The thumb of a prosthetic hand swings sideways on an upright steel post, and the post turns in two of these bearings, 2,000 a year in all.

Each sits in a reamed 6.0 mm bore in aluminium. The lower support is 3.0 mm thick, the upper 3.8 mm. The post's journals are 3.96 mm in diameter. Taking the support's inner face as datum, the shoulder that turns with the post lies 0.6 mm away, and the bearing must also carry it endways.

Loads are 480 N across the post, with the push of the gear that turns it, and 36 N along it, at rest or nearly so. The motion is a slow quarter turn to and fro. Nobody will get in there to grease it again.

Slow swinging under high load, with little grease, is work for a plain bronze bush; a ball bearing would not fit between a 4 mm journal and a 6 mm bore.

The bush is turned from phosphor bronze. Its bore is 4 mm, and its shank is 6.02 mm, a light press in the support, with a small lead-in at the end. The shank is 3 mm long, so it fills the thinner support without standing out. Even on 3 mm of length, 480 N presses with 480 / (4 × 3) = 40 MPa, which phosphor bronze bears at this speed.

A flange, 8 mm across and 0.5 mm thick, takes the load along the post, at about 1 MPa. It also keeps the steel shoulder off the aluminium, and leaves 0.1 mm of end play in the 0.6 mm gap. The same bush serves both supports.

The part in build123d (millimetres):

```python
"""Post bush."""

from build123d import *

SCREW = {1.6: (0.35, 3.0, 1.8), 2: (0.4, 3.8, 2.2), 2.5: (0.45, 4.7, 2.7), 3: (0.5, 5.5, 3.2)}
PITCH = {d: row[0] for d, row in SCREW.items()} | {4: 0.7, 8: 1}
PRESS = 0.02
POST_JOURNAL = 4
POST_BUSH_D, POST_BUSH_L, POST_FLANGE_D, POST_FLANGE_T = 6, 3, 8, 0.5


def corners(*points):
    return Face(Wire.make_polygon(points))


def turned(profile):
    """The solid that a half section of (radius, z) corners sweeps about z."""
    return Solid.revolve(Plane.XZ * corners(*profile), 360, Axis.Z)


def drill(holes):
    """The solids of drilled holes, to be subtracted from a part; this bush has none. A tapped hole has its major diameter as far as the thread goes."""
    for hole in holes:
        r, core = hole.d / 2, (hole.d - PITCH[hole.d]) / 2 if hole.tap else hole.d / 2
        mouth = [(hole.sink / 2 + 1, -1), (r, hole.sink / 2 - r)] if hole.sink else [(r, -0.5 * hole.reamed)]
        step = [(r, hole.tap), (core, hole.tap), (core, hole.depth)] if 0 < hole.tap < hole.depth else [(r, hole.depth)]
        yield Plane(hole.at, z_dir=hole.along) * turned([(0, mouth[0][1]), *mouth, *step, (0, hole.depth)])


def bush_profile(bore, d, length, flange_d, flange_t):
    """The shank, which is pressed in, lies under z = 0."""
    r = (d + PRESS) / 2
    return [(bore / 2, -length), (r - 0.2, -length), (r, 0.3 - length), (r, 0), (flange_d / 2, 0), (flange_d / 2, flange_t), (bore / 2, flange_t)]


POST_BUSH = bush_profile(POST_JOURNAL, POST_BUSH_D, POST_BUSH_L, POST_FLANGE_D, POST_FLANGE_T)
profile = POST_BUSH
holes = ()

with BuildPart() as piece:
    with BuildSketch(Plane.XZ):
        add(corners(*profile))
    revolve(axis=Axis.Z)
    if holes:
        add(list(drill(holes)), mode=Mode.SUBTRACT)

result = piece.part
```
